Please design the carrier for two brake linings in a servo motor's holding brake. Springs clamp it between a sliding armature and a fixed plate. When the brake lifts, it must float free along its hub and turn at up to 2,500 rpm.

The linings are bought rings, 66 mm outside, 52 inside and 1 mm thick, one for each side. Three 7 mm spacers stand round the disc on a 74 mm circle about the shaft's axis. The hub has 18 straight-sided teeth of module 1.5 with 30 degree flanks, 28.5 mm over the tips and 25 at the roots. They are left as sintered, so their width varies a little.

It holds 10.2 N m, half from each lining, in a dry chamber that gets hot. Yearly need: 12,000.

The linings set the outside at 66 mm, which also leaves 0.5 mm to the spacers. The carrier is blanked from 2 mm C45.

Torque leaves through the spline: 10.2 N m at 13.5 mm radius is 756 N. With 18 teeth touching over 1.5 mm of height and 2 mm of thickness, the flanks see 14 MPa. Thinner sheet would raise that, and these edges also wear as the disc slides.

The spline is broached after blanking, for clean, square flanks that don't catch on the hub. I cut it 0.15 mm wider than a nominal tooth so that it slides on hubs as they come from sintering. The cost is 0.64 degrees of play at the shaft. Its tips are at 25.5 mm and its roots at 29.2, clear of the hub's 25 and 28.5, so only the flanks touch. The faces stay plain, and the linings are hot-bonded to them.

CAD program (build123d, mm):

```python
"""Friction disc. The steel carrier of the two linings, which slides on the hub's spline."""

from math import cos, degrees, pi, radians, sin, tan
from build123d import *

SPLINE_TEETH, SPLINE_MODULE, SPLINE_ANGLE, SPLINE_PLAY = 18, 1.5, 30, 0.15  # the disc slides on teeth that stay as sintered
DISC_SPLINE = (25.5, 29.2)
CARRIER_T = 2
DISC_D = 66


def polar(r, angle):
    return r * cos(radians(angle)), r * sin(radians(angle))


def spline_outline(least, greatest, play=0):
    """Corners of a spline with straight flanks; play widens each tooth. One tooth points along +y."""
    pitch_r, slope = SPLINE_TEETH * SPLINE_MODULE / 2, tan(radians(SPLINE_ANGLE))
    half_tooth = lambda r: degrees((pi * SPLINE_MODULE / 4 + play / 2 - (r - pitch_r) * slope) / r)
    tooth = [(least / 2, -1), (greatest / 2, -1), (greatest / 2, 1), (least / 2, 1)]
    return [polar(r, 360 * (k + 0.5) / SPLINE_TEETH + side * half_tooth(r)) for k in range(SPLINE_TEETH) for r, side in tooth]


with BuildPart() as disc:
    with BuildSketch():
        Circle(DISC_D / 2)
        Polygon(*spline_outline(*DISC_SPLINE, SPLINE_PLAY), align=None, mode=Mode.SUBTRACT)
    extrude(amount=CARRIER_T)

result = disc.part
```
